Design the rear cover that protects a servo motor's encoder and carries its connector. All distances are from the joint face on the motor, rearwards, and from the shaft axis.

- The motor offers a 74 mm spigot, 4.5 mm long, with a 1.5 mm O-ring in it, and four M3 threads on a 90 mm circle at 45 degrees to the vertical.
- Inside, the encoder and its leads fill a space 64 mm across and 35 mm long. Nothing may touch them.
- The connector points up on the centre line, 19 mm from the joint. It has a 25.4 mm square flange on a flat gasket, four M3 screws on an 18 mm square, and a back 12 mm across that reaches 6 mm below the flange.
- The cover may reach 38.5 mm rearwards.
- Coolant and dust outside, IP67; up to 90 °C inside.
- 10,000 covers a year.

A cup with a flat-topped boss meets the brief, and die casting in A380 forms both at once. Only the mouth and the connector's seat, with its threads, need machining.

The mouth is bored to 74 mm for 4.7 mm, so it slides over the spigot and squeezes the O-ring before the joint face lands. Behind it the room is about 73 mm wide and narrows by draft to 71, clear of the 64 mm encoder. It is 36 mm long, which leaves 1 mm behind the leads. With a 2.5 mm end wall, the cover is 38.5 mm long.

Four lugs, 10 mm wide and 5.5 high, take the M3 screws outside the seal, so their holes cannot leak inwards. The connector's seat lies 44.5 mm above the axis. That gives 6.9 mm of thread beside the port. A slide forms the port, and a slot cored into the boss's foot keeps the metal there from getting thick.

The model, in CadQuery:

```python
"""Encoder cover, on the shaft's axis. z runs rearwards from the joint face and y points up, to the connector."""

import math
import cadquery as cq

PITCH = {2.5: 0.45, 3: 0.5, 4: 0.7, 5: 0.8}
CLEARANCE = {2.5: 2.7, 3: 3.4, 4: 4.5, 5: 5.5}
DRILL_POINT = 140
STOCK = 0.5  # on the machined faces of die castings
DRAFT, CORE_DRAFT = 1, 2
SPIGOT = 4.5  # length of every housing spigot
SIDE = 130
ENCODER_AT = 136.5
BODY_END = 175
CAST_R, ROOT_R = 0.8, 0.6  # inside corners of the die castings, and roots of their ribs and bosses
SMALL_HOLES = 18
PORT_CROSS = (20.4, 12)
ENCODER_SPIGOT_D = 74
ENCODER_COVER, ENCODER_D, ENCODER_WALL = BODY_END - ENCODER_AT, 78, 2.5
LUG_PCD, LUG_D, LUG = 90, 10, 5.5
ENCODER_PORT, ENCODER_PORT_TOP, ENCODER_PORT_W = (0, 19), 44.5, 27


def square_of(width, length=None, centre=(0, 0)):
    """The corners of a hole pattern."""
    return [(centre[0] + i * width / 2, centre[1] + j * (length or width) / 2) for i, j in ((1, 1), (-1, 1), (-1, -1), (1, -1))]


def lean(depth, angle=CORE_DRAFT):
    return depth * math.tan(math.radians(angle))


def turned(points, plane="XZ"):
    """A closed profile, revolved about the vertical axis of its plane."""
    return cq.Workplane(plane).polyline(points).close().revolve(360, (0, 0, 0), (0, 1, 0))


def tap_drill(size, depth):
    """Diameter and full depth of the hole under a thread."""
    return size - PITCH[size], depth + 1.6 * PITCH[size]


def tapped_hole(size, depth):
    """A blind tapped hole that runs from the origin along -y."""
    core, drilled = tap_drill(size, depth)
    return turned([(0, 0), (size / 2, 0), (size / 2, -depth), (core / 2, -depth), (core / 2, -drilled),
                   (0, -drilled - lean(core / 2, 90 - DRILL_POINT / 2))], "XY")


def port_core(centre, top, depth):
    """The cross-shaped side core under a small receptacle, from above its seat at y = top."""
    length, width = PORT_CROSS
    inner = width / 2 + 1
    cross = (
        cq.Sketch()
        .rect(length, width)
        .rect(width, length)
        .clean()
        .vertices("<X or >X or <Y or >Y")
        .fillet(2)
        .reset()
        .vertices(cq.selectors.BoxSelector((-inner, -inner, -1), (inner, inner, 1)))
        .fillet(1.5)
        .reset()
    )
    return (
        cq.Workplane("XZ", origin=(centre[0], top + 1, centre[1]))
        .placeSketch(cross)
        .extrude(depth, taper=CORE_DRAFT)
    )


OUTSIDE = 90  # a radius that clears every casting


def register_contour(diameter, face, way, depth=SPIGOT + 0.2, floor=1.5):
    """The bore that takes a spigot and its O-ring; way is the sense in which it runs into the piece."""
    return [(diameter / 2 + 0.35, face), (diameter / 2, face + way), (diameter / 2, face + way * depth), (diameter / 2 - floor, face + way * depth)]


PORT_TAP = 6.9
ENCODER_PORT_DEPTH = 14
ENCODER_REGISTER = register_contour(ENCODER_SPIGOT_D, 0, 1)


def encoder_room():
    radius, end = ENCODER_SPIGOT_D / 2 - 0.4, ENCODER_COVER - ENCODER_WALL
    room = turned([(0, -1), (radius, -1), (radius - lean(end, 1.6), end), (0, end)])
    return room.faces(">Z").edges().fillet(1.5)


def is_root(edge):
    """Whether an edge is where a lug or the port's boss meets the drafted wall."""
    c = edge.Center()
    return c.z > 0 and abs(c.y) > 1 and 38 < math.hypot(c.x, c.y) < 40.5


def cast_encoder_cover():
    mouth = ENCODER_D / 2 + lean(ENCODER_COVER + STOCK, DRAFT)
    body = (
        turned([(0, -STOCK), (mouth, -STOCK), (ENCODER_D / 2, ENCODER_COVER), (0, ENCODER_COVER)])
        .faces(">Z").edges().fillet(3)
    )

    # lugs, each a slot that starts inside the wall
    inner, outer = ENCODER_D / 2 - 2, LUG_PCD / 2
    lugs = (
        cq.Workplane("XY", origin=(0, 0, -STOCK))
        .polarArray((inner + outer) / 2, 45, 360, 4)
        .slot2D(outer - inner + LUG_D, LUG_D)
        .extrude(LUG + STOCK, taper=CORE_DRAFT)
    )

    # boss under the connector
    plan = cq.Sketch().rect(ENCODER_PORT_W + 1, 24).vertices().fillet(1.5).reset()
    boss = (
        cq.Workplane("XY", origin=(ENCODER_PORT[0], ENCODER_PORT_TOP + 0.9 - 12, -STOCK))
        .placeSketch(plan)
        .extrude(ENCODER_PORT[1] + ENCODER_PORT_W / 2 + STOCK, taper=DRAFT)
    )
    casting = body.union(lugs).union(boss).edges().filter(is_root).fillet(ROOT_R)

    casting = casting.cut(encoder_room()).cut(port_core(ENCODER_PORT, ENCODER_PORT_TOP, ENCODER_PORT_DEPTH))

    x, y = ENCODER_PORT_W / 2 - 4, ENCODER_PORT_TOP - 3.5
    foot = (
        cq.Workplane("XY", origin=(0, y, -STOCK))
        .slot2D(2 * x + 3.4, 3.4)
        .extrude(7, taper=3)
        .faces(">Z").edges().fillet(CAST_R - 0.2)
    )
    casting = casting.cut(foot)  # cores the boss's foot

    radius, depth = (CLEARANCE[3] + 0.4) / 2, LUG + STOCK
    for px, py in square_of(LUG_PCD / math.sqrt(2)):
        hole = cq.Solid.makeCone(radius, radius - lean(depth), depth, cq.Vector(px, py, LUG), cq.Vector(0, 0, -1))
        casting = casting.cut(cq.Workplane(obj=hole))
    return casting


# joint face and register
facing = turned([(OUTSIDE, 0), *ENCODER_REGISTER, (ENCODER_REGISTER[-1][0], -2), (OUTSIDE, -2)])
cover = cast_encoder_cover().cut(facing)

# connector's seat
seat = cq.Workplane("XZ", origin=(0, ENCODER_PORT_TOP, 0)).rect(SIDE, SIDE).extrude(-2)
cover = cover.cut(seat)
for x, z in square_of(SMALL_HOLES, centre=ENCODER_PORT):
    cover = cover.cut(tapped_hole(3, PORT_TAP).translate((x, ENCODER_PORT_TOP, z)))

result = cover
```
